Between a 10 kg camera and its tilting cradle goes a plate that slides fore and aft for balance, and it must not slip out when the clamp is slack. The cradle's clamp is 80 mm long and takes a 50 mm dovetail with 60° flanks. A sprung 4 mm catch pin stands 3 mm above the clamp's floor, 16 mm to one side of the centreline. The plate must go in either way round. The camera's base has two 3/8-16 sockets 40 mm apart in line, 6.5 mm deep, whose screws have 9.5 mm of thread and heads 16 mm across and 4.5 mm high. At 90° of tilt the camera's 98 N pulls along the plate. It is used daily in dust, and 60 are made a year.

Sliding wear and a standard dovetail point to 6061, milled from plate and black anodised. The plate is 120 mm long, 40 mm more than the clamp, and 10 mm thick.

A long slot lets the two screws be placed along the plate. Under their heads 4.5 mm of metal remains, so 9.5 mm of thread stands 5 mm proud and can't bottom in a 6.5 mm socket. The 18 mm wide recess below is 5.5 mm deep and hides the heads by 1 mm.

Two 7 mm grooves, 16 mm either side of the centre, meet the pin whichever way the plate goes in. They are 77 mm long, which gives 73 mm of balance travel before a groove's end stops the pin. At each end of the plate a 30° ramp starts 4 mm up, above the 3 mm pin, and pushes it down as the plate enters.

The model, in build123d:

```python
"""Camera plate. Slides in the shoe to balance the camera fore and aft, either way round: a ramp pushes the catch down, which rises in a groove."""

from math import radians, tan
from build123d import *

INCH = 25.4
SIDES = (-1, 1)
STUD_D = INCH * 3 / 8  # 3/8-16 UNC, the tripod and camera thread of ISO 1222
CLEAR = {2.5: 2.9, 3: 3.4, 4: 4.5, 5: 5.5, 6: 6.6, 8: 9, STUD_D: 10}
DOVETAIL_W, DOVETAIL_ANGLE, DOVETAIL_LAND = 50, 60, 0.5
CAMERA_PLATE_L = 120
CAMERA_PLATE_T = 10
CAMERA_PLATE_WEB = 4.5
CAMERA_SCREW_ROOM = 18
RAMP_H, RAMP_ANGLE = 4, 30
CATCH_X = 16


def both_sides(*half):
    """An outline from its right half."""
    return [*half, *[(-c[0], *c[1:]) for c in reversed(half)]]


def outline(*points, mode=Mode.ADD):
    """Sketches a polygon; a third number rounds that corner."""
    face = Face(Wire.make_polygon([p[:2] for p in points]))
    for x, y, radius in (p for p in points if len(p) == 3):
        face = face.fillet_2d(radius, [face.vertices().sort_by_distance((x, y, 0))[0]])
    add(face if face.normal_at().Z > 0 else -face, mode=mode)


def flank(height):
    """Half the dovetail's width at a height over the camera plate's underside."""
    return DOVETAIL_W / 2 - (height - DOVETAIL_LAND) / tan(radians(DOVETAIL_ANGLE))


end, ramp = CAMERA_PLATE_L / 2, RAMP_H / tan(radians(RAMP_ANGLE))
with BuildPart() as plate:
    with BuildSketch(Plane.XZ):
        outline(*both_sides((DOVETAIL_W / 2, 0), (DOVETAIL_W / 2, DOVETAIL_LAND), (flank(CAMERA_PLATE_T), CAMERA_PLATE_T)))
    extrude(amount=end, both=True)
    with BuildSketch(Plane.YZ):
        for side in SIDES:
            outline((side * end, 0), (side * end, RAMP_H), (side * (end - ramp), 0))
    extrude(amount=DOVETAIL_W / 2, both=True, mode=Mode.SUBTRACT)
    with BuildSketch():
        SlotCenterToCenter(80, CLEAR[STUD_D], rotation=90)
    extrude(amount=CAMERA_PLATE_T, mode=Mode.SUBTRACT)
    with BuildSketch():
        SlotCenterToCenter(80, CAMERA_SCREW_ROOM, rotation=90)
        with Locations(*[(s * CATCH_X, 0) for s in SIDES]):
            SlotCenterToCenter(70, 7, rotation=90)
    extrude(amount=CAMERA_PLATE_T - CAMERA_PLATE_WEB, mode=Mode.SUBTRACT)

result = plate.part
```
